- Carries the two charging contacts of an outdoor patrol robot on the outside of its metal battery door, and insulates them: 48 V DC, 10 A.
- Datum: the midpoint between the contacts, on the door's outer face.
- Contacts at 22 mm left and right: heads 24 mm across and 6 mm high, on M6 studs 28 mm long. Behind the part, each stud needs 11.2 mm for a cable ring and two nuts, 10 mm across flats.
- Door: aluminium, 4.8 mm thick, with a window 72 mm wide and 28 mm high round the datum. M5 nuts sit in it 48 mm left and right.
- The part must also shut that window against rain and hose water, at -10 to +55 °C.
- 100 a year.

The part has to insulate and stay stable in the wet, so I choose acetal. At 100 a year a mould wouldn't pay; it is milled from sheet.

It is a plain block of 116 x 40 mm with 6 mm corners. It overlaps the window by 22 mm at each end and 6 mm above and below, which gives a bed of sealant room all round. That bed doesn't shut the four holes: 0.1 mm all round each stud leads straight into the window, and 0.6 mm round each screw leads to the open thread of its nut. Hose water would get in there, so contacts and screws are fitted with the bed's sealant under their heads and round their shanks. It is a neutral-curing silicone, which doesn't corrode the metal. It goes on next to the heads only, so that the studs' threads behind the part stay clean for nuts and cable rings.

The thickness follows from the studs: 14 mm plus 11.2 mm for ring and nuts uses 25.2 of the 28 mm.

All four holes are 6.2 mm. That guides the M6 studs closely and leaves the M5 screws 0.6 mm all round to find their nuts. With insulated cable rings, live parts stay clear of the door: from a nut's corner to the window's edge there are 8 mm, and from a contact's head to a screw's head 9 mm.

The model, in CadQuery:

```python
"""Contact block."""

import cadquery as cq

CONTACT_Y = 22
CONTACT_BLOCK, CONTACT_SCREW_Y = (40, 116, 14), 48

height, width, t = CONTACT_BLOCK
result = (
    cq.Workplane("XY")
    .box(height, width, t, centered=(True, True, False))
    .edges("|Z")
    .fillet(6)
    .faces(">Z")
    .workplane(origin=(0, 0, t))
    # sealant under the heads and round the shanks shuts all four holes
    .pushPoints([(0, side * y) for y in (CONTACT_Y, CONTACT_SCREW_Y) for side in (-1, 1)])
    .hole(6.2)
)
```
